- Part of a saxophone's octave mechanism: passes the thumb lever's movement to the upper octave key only when the lower one is held shut.
- Datum: the thumb lever's hinge axis. The lower key turns on the same axis.
- Turns on a 2.45 mm pin on the thumb lever, 6.5 mm from the axis; 2.7 mm of pin is free between shoulder and clip.
- Bears on the outer side, away from the body, of a 3 mm bar on the lower key, 13 mm from the axis, in line with the pin.
- Must push the upper key's corked finger, which lies on the body side of the hinge axis.
- The lever turns 8° toward the body. If the lower key turns with it, the upper key must not move.
- Load under 1 N.
- 300 a year.

The upper key must stay still when lever and lower key turn together. A point on their common axis doesn't move then, so I put the nose exactly there. The pin lies midway between axis and bar, which makes both arms 6.5 mm.

If the bar is held, the pin drops 6.5 × sin 8° = 0.9 mm and the nose drops twice that, 1.8 mm. That is enough to take up some free play and still open a small vent.

The tail has to pass over the 3 mm bar, on the side away from the body, so it steps out 3.25 mm and its inner edge rests on the bar. A held bar then stops the tail while the pin drops. Limbs are 3.5 mm wide, ample for under 1 N. It is cut from 2.5 mm C260 brass sheet, which leaves 0.2 mm of end play on the pin. The hub is 5 mm across and reamed to 2.5 mm, 0.05 mm over the pin, so that the rocker swings freely without rattling.

CAD program (CadQuery, mm):

```python
"""Octave rocker."""

import cadquery as cq

TUBE_BORE = 2.5
ARM_T = 2.5
LIMB_W = 3.5
BAR_D = 3
EYE_D = 6
ROCKER_PIVOT = 6.5
ROCKER_PIN = 13


def band(points, width=LIMB_W):
    """A limb through the points."""
    return (
        cq.Workplane("XY")
        .polyline(points)
        .offset2D(width / 2)
        .extrude(ARM_T / 2, both=True)
    )


def rocker():
    """Turns about the origin, the middle of the thumb lever's pin. The hinge axis is at x = -6.5, and the body lies toward +y.
    Its tail on +x lies on the lower key's bar, its nose on -x pushes the upper key's finger."""
    tail, over = ROCKER_PIN - ROCKER_PIVOT, -(BAR_D + LIMB_W) / 2
    eye = cq.Workplane("XY").circle(EYE_D / 2 - 0.5).extrude(ARM_T / 2, both=True)
    return band([(-ROCKER_PIVOT, 0), (0, 0), (tail / 2, over), (tail + 0.5, over)]).union(eye)


result = rocker().faces(">Z").workplane(origin=(0, 0, 0)).hole(TUBE_BORE)
```
